The thin balance lead of a drone battery leaves through a slot in the pack's rear cover. The slot is large, because the lead's plug has to pass it. This part fills in behind the slot and holds the lead against light tugs.

Datum: the pack's axis on the cover's inner face.

- Lead: a soft bundle 2.5 mm thick, at (-2, -1.5).
- Slot: 9.4 x 5.8 mm round the same point, to be covered fully.
- A screwed clamp presses from inside and stops 2.5 mm from the cover. Its two posts, 6 mm thick, stand at (±10, -3.5).
- The plug is already on the lead when this part is fitted.
- Dry outdoor use, -10 to 40 °C; 40 a year.

A soft pad can hold a bundle of fine wires without cutting it, so I cut this from 3 mm chloroprene rubber sheet. The clamp stops at 2.5 mm, which squeezes the pad by 0.5 mm, about a sixth, but only where the cover lies behind it. Round the lead the slot is open, so there the pad is mostly pushed outward, and it closes on the lead only as far as the squeezed rubber beside the slot bulges toward it.

The hole is 2.4 mm for a 2.5 mm lead, so it is snug before the clamp is tightened. The fitter opens the pad from edge to hole with a knife, since the plug can't pass the hole.

Width is tight. The clamp's posts leave 14 mm between them, and the pad is 13.6. The slot lies off centre, so the pad overlaps it by only 0.1 mm on the left but by 4.1 on the right; it has to be glued in place with care. In height it is 12 mm and overlaps by about 3 mm above and below. The corners are rounded to 2 mm. How hard a tug it holds is to be tested; if the lead slips, a small cable tie on it, just inside the clamp, will take the tug.

The model, in build123d:

```python
"""Lead grip. Rubber pad behind the rear cover's slot, tight on the balance lead, which goes in through a knife slit.
x is right and y up, seen from behind the pack; z points out of it. The face at z = 3 lies on the cover, the one at z = 0 faces the clamp"""

from build123d import *

CUT = Mode.SUBTRACT
BALANCE_AT = (-2, -1.5)
GRIP_T = 3


def pillar(d, z0, z1, at=((0, 0),), mode=Mode.ADD, plane=Plane.XY):
    """Round bosses, or holes, from z0 to z1."""
    with BuildSketch(plane.offset(z0)) as sketch:
        with Locations(*at):
            Circle(d / 2)
    extrude(sketch.sketch, amount=z1 - z0, dir=plane.z_dir, mode=mode)


def slab(w, h, z0, z1, at=((0, 0),), r=0, mode=Mode.ADD, plane=Plane.XY):
    """Rectangular pads, or pockets, from z0 to z1."""
    with BuildSketch(plane.offset(z0)) as sketch:
        with Locations(*at):
            RectangleRounded(w, h, r) if r else Rectangle(w, h)
    extrude(sketch.sketch, amount=z1 - z0, dir=plane.z_dir, mode=mode)


with BuildPart() as part:
    slab(13.6, 12, 0, GRIP_T, [(0, BALANCE_AT[1])], 2)
    pillar(2.4, 0, GRIP_T, [BALANCE_AT], CUT)

result = part.part
```
